Design the visible shelf of a serving robot. It keeps a tray from sliding off and is wiped many times a day.

Datum: the shelf's middle, at its highest edge; z up.
- Tray: 354 x 494 mm, corner radius 38 mm, on a loose silicone mat 2 mm thick. The edge should stand about 9 mm above the mat.
- Below: a steel carrier with a flat bed at z = -24 and M4 threads at x ±120, y 0 and ±195. The bed has four windows, 100 x 175 mm, with their middles at x ±60, y ±97.5. The heads of the carrier's own M4 screws, 2.2 mm high, stand on it at x ±178. It has 2 mm flanges standing up to z = -4.5, in pairs 376 mm apart across x and 516 mm across y, 414 and 274 mm long at the foot; from z = -20 to the top each end slopes in by 36 mm. They should be hidden.
- Posts stand 398 mm apart beside it. Brackets on them, 5 mm thick, leave 388 mm from z = -6 down; their pads carry the steel at z = -26.
- Load: 10 kg, and a hand of 150 N on the front edge; the carrier takes the bending.
- No screw visible in use.
- 6,000 a year.

The steel below takes the bending, so this piece only spreads load and gives a clean surface. At 6,000 a year it is moulded in PC-ABS in a straight-pull tool, 386 x 526 mm.

Four straight lips, 9 mm wide, hold the tray. They are hollow, 4.6 mm at the mouth, and take in the carrier's flanges with room for moulding and bending errors. The shelf's outer wall runs on down to z = -25 and hides them; if it ended at z = -17.5, the lowest 8.5 mm of the steel would show under it. It leaves 1 mm over the brackets' pads. The steel's last 1 mm, where the flanges bend into the bed, lies below the wall but 5 mm behind its face. The corners are cut down to just below the mat's top, so crumbs can be wiped out there.

The floor is 2.5 mm thick. A grid of ribs, 1.4 mm at the root, stands on the carrier's bed and passes the load straight down; only the two at y = ±98 bridge the bed's windows, 100 mm at a time. Six screws sit in wells under the mat, out of sight. Their holes are 5.2 mm for M4, because the outer ones are 390 mm apart and shrinkage varies.

The part in FreeCAD (millimetres):

```python
"""Shelf. Origin: its middle, at the height of the lips' tops."""

import math
import FreeCAD as App
import Part
from FreeCAD import Vector

THIN = 2.5  # the floor and the lips' tops
DRAFT = 1
RIB = 1.4
WALL_R = 1.5
THIN_R = 1.2
RIB_R = 0.6
WIDE_HOLE = 5.2  # for M4 in long mouldings, with room for their shrinkage
SHELF = (386, 526, 64)
LIP_W, LIP_H, SHELF_H, MAT_T = 9, 9, 25, 2  # the outer wall hides the carrier's flanges, and ends 1 over the brackets' pads
LIP_PITCH, LIP_HOLLOW = (SHELF[0] - 10, SHELF[1] - 10), 4.6  # the hollows of opposite lips leave the carrier 2 mm of error
CARRIER_Z = -24
SHELF_RIBS = ((-120, 0, 120), (-195, -98, 0, 98, 195))
SHELF_SCREWS = [(x, y) for x in (-120, 120) for y in (-195, 0, 195)]
WELL_D, WELL_BORE, WELL_FLOOR = 13, 9.5, 2  # under the mat
PAD_X = 178  # the carrier's own screws; the ribs along x stop short of their heads


def tan(degrees):
    return math.tan(math.radians(degrees))


FAR = 700


def rounded(form, inset=0, z=0, at=(0, 0)):
    w, length, r = form
    x, y = w / 2 - r, length / 2 - r
    arcs = []
    for i, (cx, cy) in enumerate(((x, y), (-x, y), (-x, -y), (x, -y))):
        centre = Vector(at[0] + cx, at[1] + cy, z)
        arcs.append(Part.makeCircle(r - inset, centre, Vector(0, 0, 1), 90 * i, 90 * i + 90))
    edges = []
    for arc, following in zip(arcs, arcs[1:] + arcs[:1]):
        edges += [arc, Part.makeLine(arc.Vertexes[-1].Point, following.Vertexes[0].Point)]
    return Part.Wire(edges)


def rectangle(w, length, z, at=(0, 0)):
    x, y = at
    points = [Vector(x + i * w / 2, y + j * length / 2, z) for i, j in ((-1, -1), (1, -1), (1, 1), (-1, 1))]
    return Part.makePolygon(points + points[:1])


def tub(*sections):
    """The solid between sections, with straight walls."""
    return Part.makeLoft(list(sections), True, True)


def pin(d, z0, z1, draft=DRAFT):
    """A boss or core pin that is d across at z1 and grows toward z0, above it."""
    return Part.makeCone(d / 2, d / 2 + (z0 - z1) * tan(draft), z0 - z1, Vector(0, 0, z1))


def rib(length, z0, z1, thick=RIB):
    """A rib along x that is thick at z0 and thins toward z1."""
    less = abs(z1 - z0) * tan(0.6)
    return tub(rectangle(length, thick, z0), rectangle(length - 2 * less, thick - 2 * less, z1))


def edges_at(part, z):
    return [e for e in part.Edges if all(abs(p.z - z) < 0.01 for p in [e.CenterOfMass] + [v.Point for v in e.Vertexes])]


SHELF_FLOOR = -LIP_H - MAT_T

w, length, r = SHELF
shelf = tub(rounded(SHELF, 0, -SHELF_H), rounded(SHELF, 0.6, 0))
shelf = shelf.cut(tub(rounded(SHELF, LIP_W + 0.3, SHELF_FLOOR), rounded(SHELF, LIP_W, 1)))
shelf = shelf.makeFillet(1.5, edges_at(shelf, 0))
shelf = shelf.makeFillet(THIN_R, edges_at(shelf, SHELF_FLOOR))

# the corners are low
side = 2 * r + 2
wider = side + 2 * (LIP_H + 1) * tan(3)
for x in (-w / 2, w / 2):
    for y in (-length / 2, length / 2):
        shelf = shelf.cut(tub(rectangle(side, side, -LIP_H - 0.5, (x, y)), rectangle(wider, wider, 0.5, (x, y))))

shelf = shelf.cut(tub(rounded(SHELF, THIN - 0.2, -SHELF_H - 1), rounded(SHELF, THIN + 0.1, SHELF_FLOOR - THIN)))
shelf = shelf.makeFillet(THIN_R, edges_at(shelf, SHELF_FLOOR - THIN))

# the lips are hollow, and take in the carrier's flanges
along_y = (LIP_HOLLOW, length - 2 * r - 8, LIP_HOLLOW / 2 - 0.5)
along_x = (w - 2 * r - 8, LIP_HOLLOW, LIP_HOLLOW / 2 - 0.5)
hollow_z = SHELF_FLOOR - THIN - WALL_R
for form, at in (
    (along_y, (-LIP_PITCH[0] / 2, 0)),
    (along_y, (LIP_PITCH[0] / 2, 0)),
    (along_x, (0, -LIP_PITCH[1] / 2)),
    (along_x, (0, LIP_PITCH[1] / 2)),
):
    shelf = shelf.cut(tub(rounded(form, 0, hollow_z, at), rounded(form, (-THIN - hollow_z) * tan(DRAFT), -THIN, at)))
shelf = shelf.makeFillet(THIN_R, edges_at(shelf, -THIN))

xs, ys = SHELF_RIBS
rib_y = rib(LIP_PITCH[1] - 16, SHELF_FLOOR - 1, CARRIER_Z).rotated(Vector(0, 0, 0), Vector(0, 0, 1), 90)
shelf = shelf.fuse([rib_y.translated(Vector(x, 0, 0)) for x in xs]).removeSplitter()
rib_x = rib(2 * PAD_X - 16, SHELF_FLOOR - 1, CARRIER_Z)
shelf = shelf.fuse([rib_x.translated(Vector(0, y, 0)) for y in ys]).removeSplitter()

screws = [Vector(x, y, 0) for x, y in SHELF_SCREWS]
well = pin(WELL_D, SHELF_FLOOR - 1, CARRIER_Z)
bore = pin(WELL_BORE, SHELF_FLOOR + 1, CARRIER_Z + WELL_FLOOR)
hole = Part.makeCylinder(WIDE_HOLE / 2, FAR, Vector(0, 0, -FAR / 2))
shelf = shelf.fuse([well.translated(p) for p in screws]).removeSplitter()
shelf = shelf.cut([bore.translated(p) for p in screws])
shelf = shelf.cut([hole.translated(p) for p in screws])

# the roots of the ribs and wells, inside the lips' hollows, and the bottoms of the bores
root_y = LIP_PITCH[1] / 2 - 5
roots = [
    e
    for e in edges_at(shelf, SHELF_FLOOR - THIN)
    if max(-e.BoundBox.XMin, e.BoundBox.XMax) < PAD_X and max(-e.BoundBox.YMin, e.BoundBox.YMax) < root_y
]
bottoms = [e for e in edges_at(shelf, CARRIER_Z + WELL_FLOOR) if e.Length > math.pi * WIDE_HOLE + 1]
shelf = shelf.makeFillet(RIB_R, roots + bottoms)

result = shelf
Part.show(result)
```
